Design the cover for the inner end of a damper's pivot pin, low on the shin of a prosthetic leg. It sits in a recess whose floor is 31 mm from the leg's middle plane, flush with the pin's end. From the pivot axis, the recess's front edge curves through 17 mm ahead and 25 above, 12 ahead at axis height, and 9 behind and 16 below; its rear edge curves from the same top through 1 behind and 14 above to 14 behind and 3 below; the corners are rounded with 2.5 mm, and 0.2 mm of play is added all round. The rim's face round it lies about 34 mm from the middle plane at the top and 32 at the bottom. A 12 × 1 mm washer under an M3 button-head screw stands on the floor, 8 mm ahead of the axis and 11 above. It meets rain and trouser cloth, and is held by a bed of silicone, which is cut for service; 3,000 a year.

The cap only has to close the recess and clear the screw, so it is a small injection moulding in PC-ABS. Its outer face follows the curve of the shin and stands 0.7 mm proud of the rim, which keeps the step small where cloth passes.

The back is hollowed out to an even wall of 1.5 mm. Solid, the cap would be about 5 mm thick near its upper rear edge, while PC-ABS tends to sink and form voids above some 3.5 mm. The rim that stays round the hollow, 1.5 mm wide, beds in the silicone. The washer's room, 12.5 mm wide and 1.2 deep, lies within the hollow, and a round pocket 6.2 mm wide and 2.75 deep, measured from the back face, takes the screw's head. The head ends 2.65 mm above the floor, so the cap lies flat on the recess without touching it. The outline stays 0.2 mm inside the nominal one; with the recess's play that makes a 0.4 mm gap, which hides the gate's scar at the upper tip. The sides taper by 1°, inside and out, so that it leaves the mould, which parts at the back face. Only over the screw's head is the wall thinner: at the lower front edge of that pocket the outer face lies 3.6 mm above the back face, and 2.75 of depth leaves 0.8, which PC-ABS still fills over so small a spot.

CAD program (CadQuery, mm):

```python
"""Inner pivot cap, placed as on the leg: x forward, y inward from the middle plane, z up from the ground. The pivot's axis is at x = -1, z = 346."""

import math
import cadquery as cq

PIVOT = (-1, 346)  # lower damper pivot, under its cap
DRAFT = 1
GATE_ROOM = 0.2
FRAME_ROWS = [(248, -23, 20, 20.5, 2.2), (253, -27, 22, 23, 2.3), (274, -31, 24, 24, 2.3), (300, -40, 27, 26.5, 2.4), (326, -53, 32, 30.5, 2.6), (352, -62, 38, 34, 2.7),
              (377, -66, 43, 36, 2.8), (403, -66, 47, 37, 2.8), (428, -62, 49, 37, 2.9), (453, -56, 49, 36, 3), (479, -49, 46, 35, 3.2), (505, -43, 40, 35, 3.5), (534, -38, 31, 35, 3.7)]
PIVOT_CAP = [(16, 371), (11, 346), (-10, 330), (-15, 343), (-2, 360)]
PIVOT_CAP_Y = 31
PIVOT_CAP_RISE = 1.5
PIVOT_CAP_WALL = 1.5  # left round the hollow in its back
CAP_CORNER = 2.5
KEEPER = (PIVOT[0] + 8, PIVOT[1] + 11)
KEEPER_WASHER = (12, 3.2, 1)


def polar(radius, angle, centre=(0, 0)):
    return centre[0] + radius * math.cos(math.radians(angle)), centre[1] + radius * math.sin(math.radians(angle))


def side(y):
    """The side view's workplane at y: its axes are x and z, and it faces -y."""
    return cq.Workplane("XZ", origin=(0, y, 0))


def row_at(rows, at):
    """The row at that place, on curves that pass through the given rows and never overshoot them."""
    k = max(0, min(len(rows) - 2, sum(r[0] <= at for r in rows) - 1))
    rate = lambda i, c: (rows[i + 1][c] - rows[i][c]) / (rows[i + 1][0] - rows[i][0])

    def slope(i, c):
        p, q = rate(max(i - 1, 0), c), rate(min(i, len(rows) - 2), c)
        return 2 * p * q / (p + q) if p * q > 0 else 0

    h = rows[k + 1][0] - rows[k][0]
    t = (at - rows[k][0]) / h
    return [(1 + 2 * t) * (1 - t) ** 2 * rows[k][c] + t * (1 - t) ** 2 * h * slope(k, c) + t * t * (3 - 2 * t) * rows[k + 1][c] + t * t * (t - 1) * h * slope(k + 1, c) for c in range(1, len(rows[0]))]


def spot(rows, z, bearing, wall=0.0):
    """The point of a sculpted body at height z and that bearing from the front, a wall's thickness inside its skin."""
    def on_skin(z, bearing):
        rear, front, half, n = row_at(rows, z)
        c, s = polar(1, bearing)
        r = (abs(c) ** n + abs(s) ** n) ** (-1 / n)
        return cq.Vector((rear + front) / 2 + (front - rear) / 2 * r * c, half * r * s, z)

    if not wall:
        return on_skin(z, bearing)
    along = (on_skin(z, bearing + 1) - on_skin(z, bearing - 1)).normalized()
    out = cq.Vector(along.y, -along.x, 0)
    low, high = max(z - 3, rows[0][0] - 1), min(z + 3, rows[-1][0] + 1)
    return on_skin(z, bearing) - out * (wall * math.hypot(1, (on_skin(high, bearing) - on_skin(low, bearing)).dot(out) / (high - low)))


def ring(points):
    """A smooth closed curve through the points, in a left and a right half."""
    n = len(points)
    way = lambda k: (points[(k + 1) % n] - points[k - 1]) * (2 / 3) - (points[(k + 2) % n] - points[k - 2]) * (1 / 12)
    return cq.Wire.assembleEdges([
        cq.Edge.makeSpline([points[k % n] for k in range(a, a + n // 2 + 1)], tangents=[way(a), way((a + n // 2) % n)], parameters=list(range(n // 2 + 1)), scale=False)
        for a in (0, n // 2)
    ])


def sections(rows, wall, low, high, count=26, points=32):
    """Level sections of a sculpted body, evenly spaced along its skin."""
    fine = [low + (high - low) * k / 2000 for k in range(2001)]
    sizes, run = [row_at(rows, z)[:3] for z in fine], [0]
    for a, b in zip(sizes, sizes[1:]):
        run.append(run[-1] + math.hypot(fine[1] - fine[0], 2 * max(abs(v - u) for u, v in zip(a, b))))
    levels = [fine[min(sum(s < run[-1] * k / (count - 1) for s in run), 2000)] for k in range(count)]
    return [ring([spot(rows, z, 360 * k / points, wall) for k in range(points)]) for z in levels]


def pivot_cap_outline(grow):
    outline = (
        side(-PIVOT_CAP_Y)
        .moveTo(*PIVOT_CAP[2])
        .threePointArc(PIVOT_CAP[1], PIVOT_CAP[0])
        .threePointArc(PIVOT_CAP[4], PIVOT_CAP[3])
        .close()
        .val()
    )
    face = cq.Face.makeFromWires(outline)
    return face.fillet2D(CAP_CORNER, face.Vertices()).outerWire().offset2D(grow)[0]


def pivot_cap_block(grow, wall):
    """The drafted outline, up to a roof that follows the frame's skin."""
    body = cq.Solid.makeLoft(sections(FRAME_ROWS, wall, 320, 380, count=7))
    return (
        side(-PIVOT_CAP_Y)
        .add(pivot_cap_outline(grow))
        .toPending()
        .extrude(12, taper=DRAFT)
        .intersect(cq.Workplane(obj=body))
    )


def keeper_room():
    """Room in a pivot cap for the keeper's washer and screw."""
    washer = side(-PIVOT_CAP_Y).moveTo(*KEEPER).circle((KEEPER_WASHER[0] + 0.5) / 2).extrude(KEEPER_WASHER[2] + 0.2)
    screw = side(-PIVOT_CAP_Y).moveTo(*KEEPER).circle(6.2 / 2).extrude(KEEPER_WASHER[2] + 1.75)
    return washer.union(screw)


def make_outer_pivot_cap():
    # its roof follows the outer face, so that the wall is even
    hollow = pivot_cap_block(-GATE_ROOM - PIVOT_CAP_WALL, PIVOT_CAP_WALL - PIVOT_CAP_RISE)
    return pivot_cap_block(-GATE_ROOM, -PIVOT_CAP_RISE).cut(hollow).cut(keeper_room())


result = make_outer_pivot_cap().mirror("XZ")
```
